- Covers the right track of a robot against thrown mud and stones, and ties the outer side plate to the hull.
- Datum: x forward from hull middle, y outward from the centreline, z from ground, in mm.
- Hull side: face at y 164, top at z 500, M6 threads at z 462, x −334, −102, 130, 362. These must be reached from outside with the track on.
- Side plate: outer face at y 385, M6 threads at (x, z) −617, 372; −572, 395; −347, 399; −115, 403; 117, 407; 349, 411; 557, 414; 588, 415.
- Track: y 196 to 376, top run from z 459 at the rear to 447 at the front. It turns round x −565, z 336 at radius 123, and round x 595, z 353 at radius 94. Keep 15 clear above it and 5 at its sides.
- The machine may reach y 450. No payload rests here.
- 24 a year.

One folded sheet can do both jobs: an inner flange on the hull, a flat top and an outer skirt on the side plate make a stiff channel over the track. I use 3 mm 5052-H32, which bends without cracking at a 3 mm inner radius, with powder coat.

The flange is 48 mm high and the top 224 mm wide, flush with the hull at z 500. That leaves 38 mm over the track at the rear sprocket.

Behind x −565 the top falls by 64 mm over 134 mm to catch mud. The track still has about 22 mm there. This second bend crosses the first two, so relief cuts part the falling piece from flange and skirt.

The inner screws sit behind the skirt. Eight triangular windows in it, between z 424 and 470, let a key pass above the track to reach them; the bars left between them brace the skirt like a truss. All twelve screw holes are 6.6 mm.

The model, in CadQuery:

```python
"""Right fender. x and z are the brief's; y runs to the left here, so the brief's outward y is negative."""

import math
import cadquery as cq

CLEAR = {3: 3.4, 4: 4.5, 5: 5.5, 6: 6.6, 8: 9}
LEAD_IN = 0.5
DECK_Z = 500
HULL_Y = 152
WALL_T = 12
WALL_Y = HULL_Y + WALL_T
KINK_X = -565
FENDER_END_X = 595
PLATE_Y, PLATE_T = 379, 6
SKIRT_Y = PLATE_Y + PLATE_T
FENDER_T, FENDER_TIP = 3, (-699, 436)
FLANGE_Z = 452  # inner flange
SKIRT_EDGE = [(-650, 405, 30), (-637, 362, 8), (-615, 359, 8), (-586, 384, 30), (FENDER_END_X + 4, 404, 4)]
SKIRT_SCREWS = [(-617, 372), (-572, 395), (-347, 399), (-115, 403), (117, 407), (349, 411), (557, 414), (588, 415)]
TRUSS_X, TRUSS_PITCH, TRUSS_HALF, TRUSS_BAR, TRUSS_Z = -347, 232, 165, 12, (424, 470)
FENDER_SCREWS = [(TRUSS_X + k * TRUSS_PITCH + 13, 462) for k in range(4)]  # reached through the skirt's windows, over the track


def rounded(corners):
    """A polygon of (x, y, corner radius)."""
    points = [corner[:2] for corner in corners]
    outline = cq.Sketch().polygon(points + points[:1])
    for x, y, radius in corners:
        if radius:
            outline = outline.reset().vertices(cq.selectors.NearestToPointSelector((x, y, 0))).fillet(radius)
    return outline.reset()


def folded(points, t, inner=None):
    """The section of a sheet that lies to the left of the points; the inner bend radius is its thickness, if none is given."""
    inner = inner or t
    ways = [(cq.Vector(*b) - cq.Vector(*a)).normalized() for a, b in zip(points, points[1:])]
    near, far = [], []
    for point, before, after in zip(points, ways[:1] + ways, ways + ways[-1:]):
        other = cq.Vector(*point) + cq.Vector(0, 0, 1).cross(before + after) * (t / (1 + before.dot(after)))
        turn = before.cross(after).z
        radii = (0, 0) if abs(turn) < 1e-9 else (inner + t, inner) if turn > 0 else (inner, inner + t)
        near.append((*point, radii[0]))
        far.append((other.x, other.y, radii[1]))
    return rounded(near + far[::-1])


def bored(d, deep, spots, plane):
    """Holes that go down from a plane."""
    return plane.pushPoints(spots).circle(d / 2).extrude(-deep)


def truss():
    """The skirt's windows: pairs of triangles that hang and stand in turn."""
    windows = []
    for k in range(4):
        base, apex = TRUSS_Z if k % 2 else TRUSS_Z[::-1]
        x = TRUSS_X + k * TRUSS_PITCH
        for s in (-1, 1):
            windows.append(rounded([(x + s * TRUSS_BAR / 2, base, 4), (x + s * TRUSS_HALF, base, 2), (x + s * TRUSS_BAR / 2, apex, 4)]))
    return windows


def make_right_fender():
    t, out, fold_x = FENDER_T, SKIRT_Y + FENDER_T, KINK_X + 8
    fall = (DECK_Z - FENDER_TIP[1]) / (KINK_X - FENDER_TIP[0])
    under = DECK_Z - 2 * t

    channel = folded([(-WALL_Y, FLANGE_Z), (-WALL_Y, DECK_Z), (-out, DECK_Z), (-out, under - t)], t)
    fender = cq.Workplane("YZ").workplane(offset=fold_x).placeSketch(channel).extrude(FENDER_END_X - fold_x)
    tip = folded([(fold_x, DECK_Z), (KINK_X, DECK_Z), FENDER_TIP], t)
    fender = fender.union(
        cq.Workplane("XZ").workplane(offset=WALL_Y + LEAD_IN).placeSketch(tip).extrude(SKIRT_Y - WALL_Y - 2 * LEAD_IN)
    )

    for y in (WALL_Y + t, out - t):  # bend reliefs
        for angle, x in ((0, 3), (math.degrees(math.atan(fall)), -3)):
            fender = fender.cut(
                cq.Workplane("XZ", origin=(KINK_X, -y, DECK_Z))
                .transformed(rotate=(0, 0, angle))
                .moveTo(x, 0)
                .rect(10, 20)
                .extrude(t + 2, both=True)
            )

    skirt = rounded([(FENDER_END_X, under, 0), (fold_x, under, 0), (fold_x, under - t, 0), (KINK_X - 3 * t / fall, under - t, 0),
                     (*FENDER_TIP, 1.5), *SKIRT_EDGE, (FENDER_END_X + 4, 424, 4), (FENDER_END_X, 430, 4)])
    side = cq.Workplane("XZ").workplane(offset=SKIRT_Y)
    plate = side.placeSketch(skirt).extrude(t, combine=False)
    for window in truss():
        plate = plate.cut(side.placeSketch(window).extrude(t, combine=False))

    return (
        fender.union(plate)
        .cut(bored(CLEAR[6], t, SKIRT_SCREWS, cq.Workplane("XZ").workplane(offset=out)))
        .cut(bored(CLEAR[6], t, FENDER_SCREWS, cq.Workplane("XZ").workplane(offset=WALL_Y + t)))
    )


result = make_right_fender()
```
